Design the bare circuit board for a 6.2 mm wide surge protector, 100,000 a year. It carries two 10 A lines and, for each, a varistor and a thermal fuse to earth.

Coordinates are in mm from the unit's centre line and foot; both halves match. Room ends at (0, 62.1), (14.6, 62.1), (21, 60.8), (21, 40.8), (28.1, 39.3), (28.1, 21.1), (35, 19.6), (35, 16). Posts grip the faces at (18.5, 57.6) and (24.5, 25).

Copper pins, 1.8 x 1, pass through at (15.4, 59.5), (22.0, 38.1) and (29.0, 18.4).

The depth is 4.96 over the varistors' discs and the fuses' bodies, and 4.6 elsewhere. Varistors are 17 across and 4.5 thick, with 0.8 leads 7.5 apart, soldered 12.2 below the disc's centre. Fuses are 4 x 10 with 1.0 leads, soldered 30 apart. Each fuse must touch its varistor through a silicone bead and needs 5 of free lead for a heat sink.

A 4.5 mm disc on any useful board is too thick for 4.96 mm, so the parts lie in a window and only their leads rest on the board. The fuses stand upright at 2.9 mm either side of the centre line, with a varistor outside each at 13.5 mm. That leaves 0.1 mm between fuse and disc for the silicone.

The window follows the discs with 0.3 mm of play. It extends downward for the coated varistor leads and upward for the heat sinks. Below it remains a strip 3.8 mm high, which holds the lower solder holes.

The outline steps outward with the room and keeps clear of its walls. Holes for the pins are 2.4 mm: a 1.8 x 1 mm pin is 2.06 mm across its corners. Lead holes are 0.3 mm larger than their leads.

I use 1 mm FR4 with 70 um copper on both sides for the 10 A, routed to shape in panels.

CAD program (CadQuery, mm):

```python
"""Board. The copper bars under the terminals' screws end in the pins that pass through it; varistors and fuses lie in its window"""

from math import cos, radians, sin
import cadquery as cq

RIB = 0.7
PLAY = 0.1
ROOM = 0.2
TIER_OUT, TIER_DOWN, TILT = 6.6, 21.4, 12
MOUTH = (24.6, 79.6)
BAR_DEPTH = (14, 14, 12.2)  # from a well's mouth to the underside of its bar
CLAMPS = [(side, tier) for side in (1, -1) for tier in range(3)]  # terminals 1 to 6
YOKE_T = 0.65
OPEN = 3.8
UNDER = -OPEN - YOKE_T - RIB  # underside of the housing's floor below a terminal, from the underside of its bar
LEG_X = -4.8
PIN_Y = -7.6
PIN_HOLE = 2.4
BOARD_T, BOARD_FOOT, LEAD_ROW = 1, 16.2, 18.4
DISC_D = 17
DISC_LEAD = 0.8
DISC_PITCH = 7.5
DISC_REACH = 12.2
COAT_D = 1.5
COAT_REACH = 10.5
FUSE_D, FUSE_L, FUSE_X, FUSE_LEAD, FUSE_PITCH = 4, 10, 2.9, 1, 30
CLIP_ROOM = 5  # free lead for a heat sink during soldering
BOND_GAP = 0.1
BOND_X = (0.6, 11)
DISC_X, DISC_Y, FUSE_Y = FUSE_X + BOND_GAP + (FUSE_D + DISC_D) / 2, LEAD_ROW + DISC_REACH, LEAD_ROW + FUSE_PITCH / 2
BOND_Y = (DISC_Y - 4, FUSE_Y + FUSE_L / 2 + 0.3)
LEAD_PLAY, WINDOW_PLAY = 0.3, 0.3


def mirrored(points, about=0):
    return [(2 * about - x, *rest) for x, *rest in reversed(points)]


def on_tier(points, tier):
    return [(x + tier * TIER_OUT, y - tier * TIER_DOWN, *r) for x, y, *r in points]


def at_well(points, tier):
    """Points given outward from a screw's axis and upward from the mouth of its well."""
    c, s = cos(radians(TILT)), sin(radians(TILT))
    return on_tier([(MOUTH[0] + a * c + b * s, MOUTH[1] - a * s + b * c, *r) for a, b, *r in points], tier)


def at_bar(points, tier):
    """The same, upward from the underside of the bar."""
    return at_well([(a, b - BAR_DEPTH[tier], *r) for a, b, *r in points], tier)


def box(x0, y0, x1, y1, *r):
    return [(x0, y0, *r), (x1, y0, *r), (x1, y1, *r), (x0, y1, *r)]


BAR_PINS = [(side * x, y) for side, tier in CLAMPS for x, y in at_bar([(LEG_X, PIN_Y)], tier)]


def profile(points, radius=0):
    """A plate as thick as the board; corners without a radius of their own take the one given."""
    plate = cq.Workplane("XY").polyline([p[:2] for p in points]).close().extrude(BOARD_T)
    for x, y, *own in points:
        if r := own[0] if own else radius:
            plate = plate.edges(cq.selectors.NearestToPointSelector((x, y, BOARD_T / 2))).fillet(r)
    return plate


def holes(points, diameter):
    return cq.Workplane("XY").pushPoints(points).circle(diameter / 2).extrude(BOARD_T)


def window(play):
    """Room for the varistors and their fuses"""
    discs = holes([(DISC_X, DISC_Y), (-DISC_X, DISC_Y)], DISC_D + 2 * play)
    return discs.union(profile(box(-BOND_X[1] - play, BOND_Y[0] - play, BOND_X[1] + play, BOND_Y[1] + play), 0.5))


edge, legs, clips = UNDER - ROOM, DISC_X + DISC_PITCH / 2 + COAT_D, FUSE_X + FUSE_D / 2 + 0.5
half = []
for tier in range(3):
    half += at_bar([(LEG_X - 1.9, edge, 0.8) if tier else (LEG_X - 0.8, edge), (0.2 if tier < 2 else -2.2, edge, 1)], tier)
half += [(half[-1][0] - 0.6, BOARD_FOOT, 0.3)]

fuse_leads = [(x, FUSE_Y + y) for x in (-FUSE_X, FUSE_X) for y in (-FUSE_PITCH / 2, FUSE_PITCH / 2)]
disc_leads = [(x + dx, LEAD_ROW) for x in (DISC_X, -DISC_X) for dx in (-DISC_PITCH / 2, DISC_PITCH / 2)]

board = (
    profile(half + mirrored(half))
    .cut(window(WINDOW_PLAY))
    .cut(profile(box(-legs, DISC_Y - COAT_REACH - PLAY, legs, DISC_Y), 0.5))
    .cut(profile(box(-clips, FUSE_Y, clips, FUSE_Y + FUSE_L / 2 + CLIP_ROOM), 1))
    .cut(holes(BAR_PINS, PIN_HOLE))
    .cut(holes(fuse_leads, FUSE_LEAD + LEAD_PLAY))
    .cut(holes(disc_leads, DISC_LEAD + LEAD_PLAY))
)

result = board
```
